This shelf carries the lamp supply in a robot's base. Datum: middle of the base, x to the left, y astern, mm. The shell round it is 357 x 537 inside, corners 26.5.

Clamped between frames, M5: (±136; -145, 20, 185); the tower's weight passes there. Rear posts below, M4: (±128, 254.5).

Screwed on from above, with no reach below, M4: shell tabs (±168, ±226); inverter (-105, 45; 40, 90); ballasts (±105; 134, 180, 226); router (-102, -8; -60); earth terminal (-40, 12). M3: computer on standoffs (±46; -202, -138); socket (±13, -257).

The units weigh 2 kg and shed 50 W. An 80 mm fan, held by M4 screws 71.5 apart that go up into its own threads before the shelf is fitted, blows up at (65, -53); the air must go back down at nose and tail. Cables need 20 mm bushings at (85, 65), (45, 0), (60, -112).

The frames carry the tower straight through the shelf, so the sheet itself bears only its units and the shell, about 6 kg. Flat DC01, 2 mm thick, does that, cut by laser with no bends. At 355 x 535 mm it clears the shell by 1 mm all round.

Nobody can hold a nut underneath, so the holes for units and tabs are sized for pressed-in clinch nuts: 5.4 mm for M4 and 4.2 mm for M3. The computer's standoffs press into 4.2 mm holes as well.

The fan gets a 76 mm hole. Air leaves through nine slots of 24 x 7 mm at the nose and eleven of 18 x 8 mm at the tail, about 28 cm² together. Rows of slots keep the sheet in one piece where a large window would leave a thin rim.

The finish is zinc, not paint, because the earth terminal needs bare conducting metal.

CAD program (FreeCAD, mm):

```python
"""Electronics deck."""

import FreeCAD as App
import Part
from FreeCAD import Vector

WIDTH = 360
LENGTH = 540
CORNER = 28
SEAM_Z = 335
SHELL_T = 1.5
SLOT_Z = 190
SLOT_H = 48
REAR_GAP = 256  # between the shell's ends
TOWER_Y = 20
STATIONS = [TOWER_Y + k * 165 for k in (-1, 0, 1)]  # the frames' screws, along y
DECK_T = 3
FRAME_T = 2
PLATE_GAP = 1  # all round, inside the shell
FLANGE_HOLE = 14
DECK_Z = SLOT_Z - DECK_T
SHELF_TOP = SEAM_Z - SHELL_T  # the electronics deck
SHELF_Z = SHELF_TOP - FRAME_T
ROOF_Z = SLOT_Z + SLOT_H
RAIL_X = 176
STEP = 2 * FLANGE_HOLE - FRAME_T  # each tier of frames stands in by this
RAIL_LINE = RAIL_X - FLANGE_HOLE
SHELF_LINE = RAIL_LINE - STEP
TAB_Y = 226
REAR_POST_X = REAR_GAP / 2
REAR_POST_Y = LENGTH / 2 - SHELL_T
CLINCH_HOLE = {3: 4.2, 4: 5.4, 5: 6.4}
STANDOFF_HOLE = 4.2
GROMMET_HOLE = 20
CLEAR = {2.5: 2.9, 3: 3.4, 4: 4.5, 5: 5.5, 6: 6.6, 8: 9, 10: 11}
EAR = 10
CASES = {  # length over the ears, width, height, pitch of the holes across, places
    "Servo driver": (150, 97, 31, 70, [(-65, 115, SLOT_Z)]),
    "Converter": (90, 60, 30, 0, [(-85, 204, SLOT_Z)]),
    "Gyro": (56, 32, 12, 0, [(0, 15, SLOT_Z)]),
    "Inverter": (160, 70, 45, 50, [(-30, 65, SHELF_TOP)]),
    "Ballast": (220, 40, 28, 0, [(0, y, SHELF_TOP) for y in (134, 180, 226)]),
    "Router": (104, 64, 24, 0, [(-55, -60, SHELF_TOP)]),
}
ITX_SIDE, ITX_HOLES = 170, [(6.35, 10.16), (163.83, 33.02), (6.35, 165.1), (163.83, 165.1)]  # Mini-ITX holes C, F, H and J, from the corner by the slot
BOARDS = {  # length, width, holes, middle, underside of the sheet that carries it
    "Power board": (120, 160, [(x, y) for x in (-55, 55) for y in (-75, 0, 75)], (80, 147), DECK_Z),
    "Navigation computer": (ITX_SIDE, ITX_SIDE, [(x - ITX_SIDE / 2, ITX_SIDE / 2 - y) for x, y in ITX_HOLES], (0, -150), ROOF_Z),
    "Screen computer": (100, 72, [(x, y) for x in (-46, 46) for y in (-32, 32)], (0, -170), SHELF_Z),
}
SHELF_GROMMETS = [(85, 65), (45, 0), (60, -112)]
BAY_FAN, FAN_HOLE = (65, -53), 76  # it blows up into the bay of inverter and ballasts
SERVICE_Y, SERVICE_PITCH = -257, 26
FAN_PITCH = 71.5
DECK_EARTH = (-40, 12)
SIDES = (1, -1)  # left, right


def grid(dx, dy, x=0, y=0):
    """The corners of a rectangle about (x, y); two points if a side is 0."""
    return sorted({(x + i * dx / 2, y + j * dy / 2) for i in SIDES for j in SIDES})


def paired(x, ys):
    return [(s * x, y) for s in SIDES for y in ys]


def case_holes(name, z=None):
    length, _, _, across, places = CASES[name]
    return [p for x, y, base in places if z in (None, base) for p in grid(length - EAR, across, x, y)]


def board_holes(name):
    _, _, holes, (x, y), _ = BOARDS[name]
    return [(x + u, y + v) for u, v in holes]


REAR_POST_SCREWS = paired(REAR_POST_X, [REAR_POST_Y - FLANGE_HOLE])
SHELL_TOP_SCREWS = paired(WIDTH / 2 - 12, (-TAB_Y, TAB_Y))
SHELF_NUTS = SHELL_TOP_SCREWS + [DECK_EARTH] + [p for name in CASES for p in case_holes(name, SHELF_TOP)]
BAY_FAN_SCREWS = grid(FAN_PITCH, FAN_PITCH, *BAY_FAN)
SERVICE_SCREWS = grid(SERVICE_PITCH, 0, 0, SERVICE_Y)


def circles(*patterns):
    """Cylinders for the holes: each pattern is a diameter and its places."""
    return [Part.makeCylinder(d / 2, FRAME_T, Vector(x, y, 0)) for d, places in patterns for x, y in places]


def slot(length, width, x, y):
    """A slot along y, about (x, y)."""
    r = width / 2
    h = length / 2 - r
    a, b = Vector(x + r, y - h, 0), Vector(x + r, y + h, 0)
    c, d = Vector(x - r, y + h, 0), Vector(x - r, y - h, 0)
    wire = Part.Wire([
        Part.LineSegment(a, b).toShape(),
        Part.Arc(b, Vector(x, y + h + r, 0), c).toShape(),
        Part.LineSegment(c, d).toShape(),
        Part.Arc(d, Vector(x, y - h - r, 0), a).toShape(),
    ])
    return Part.Face(wire).extrude(Vector(0, 0, FRAME_T))


def plate():
    inset = SHELL_T + PLATE_GAP
    width, length = WIDTH - 2 * inset, LENGTH - 2 * inset
    box = Part.makeBox(width, length, FRAME_T, Vector(-width / 2, -length / 2, 0))
    corners = [e for e in box.Edges if e.BoundBox.ZLength > FRAME_T / 2]
    return box.makeFillet(CORNER - inset, corners)


holes = [slot(24, 7, 16 * i, -225) for i in range(-4, 5)]  # the bay's air goes down onto the navigation computer below,
holes += [slot(18, 8, 32 + 12 * i, 254) for i in range(-5, 6)]  # and past inverter and ballasts to the fan in the rear panel
holes += circles((FAN_HOLE, [BAY_FAN]), (GROMMET_HOLE, SHELF_GROMMETS), (CLEAR[5], paired(SHELF_LINE, STATIONS)), (CLEAR[4], REAR_POST_SCREWS + BAY_FAN_SCREWS),
                 (STANDOFF_HOLE, board_holes("Screen computer")), (CLINCH_HOLE[3], SERVICE_SCREWS), (CLINCH_HOLE[4], SHELF_NUTS))

result = plate().cut(holes)
Part.show(result)
```
